- One of two equal fingers on a small electric gripper. Together they hold parts 3 to 18 mm thick.
- Datum: the centre of the jaw's top face, z = 0, with x pointing away from the other jaw.
- Jaw: top face 16 mm along x and 14 mm wide, with two M3 threads at x = ±4.
- The jaw centres are 37 mm apart at mid-travel, and each jaw moves 4.7 mm either way.
- A rubber pad, 20 x 13 x 1 mm, is bonded to the gripping side.
- Grip: 50 N a jaw, 70 N at peak, possibly at the very tip.
- Machine builders will want to make their own versions for odd parts.
- 600 a year.

Thickness range and jaw travel fix the gripping face. Set 12 mm inward of the jaw's centre, the two faces stand 37 - 24 = 13 mm apart at mid-travel, or 11 mm over the pads. With 4.7 mm of travel each way they hold from 1.6 to 20.4 mm.

The finger is a plain L, as wide as the jaw. It is milled from 6061-T6 flat bar in a vise, then tumbled. A machine builder can copy it on any mill.

The foot is 4 mm thick and lies on the jaw, with two 3.4 mm holes. The blade hangs over the jaw's inner edge and rises to 24 mm, which gives the 20 mm pad its full length.

The blade is 4 mm thick too. The weakest section is the foot across its inner screw hole. With 70 N at the tip, 22 mm above the foot's middle, it sees 70 × 22 / ((14 - 3.4) × 4² / 6) = 54 MPa, far below what this alloy yields at.

The model, in FreeCAD:

```python
"""Finger."""

import FreeCAD as App
import Part
from FreeCAD import Vector

CLEARANCE = {2.5: 2.9, 3: 3.4, 4: 4.5, 5: 5.5, 10: 11}
JAW = (16, 14, 10)
FINGER_L, FINGER_T, FINGER_FOOT, FINGER_HOLES = 24, 4, 4, 8

FINGER_SCREWS = [Vector(x * FINGER_HOLES / 2, 0, 0) for x in (1, -1)]


def make_finger():
    heel = -JAW[0] / 2
    profile = [(heel - FINGER_T, 0), (-heel, 0), (-heel, FINGER_FOOT), (heel, FINGER_FOOT), (heel, FINGER_L), (heel - FINGER_T, FINGER_L)]
    points = [Vector(x, -JAW[1] / 2, z) for x, z in profile]
    part = Part.Face(Part.makePolygon(points + points[:1])).extrude(Vector(0, JAW[1], 0))
    holes = [Part.makeCylinder(CLEARANCE[3] / 2, FINGER_FOOT, at) for at in FINGER_SCREWS]
    return part.cut(holes)


result = make_finger()
Part.show(result)
```
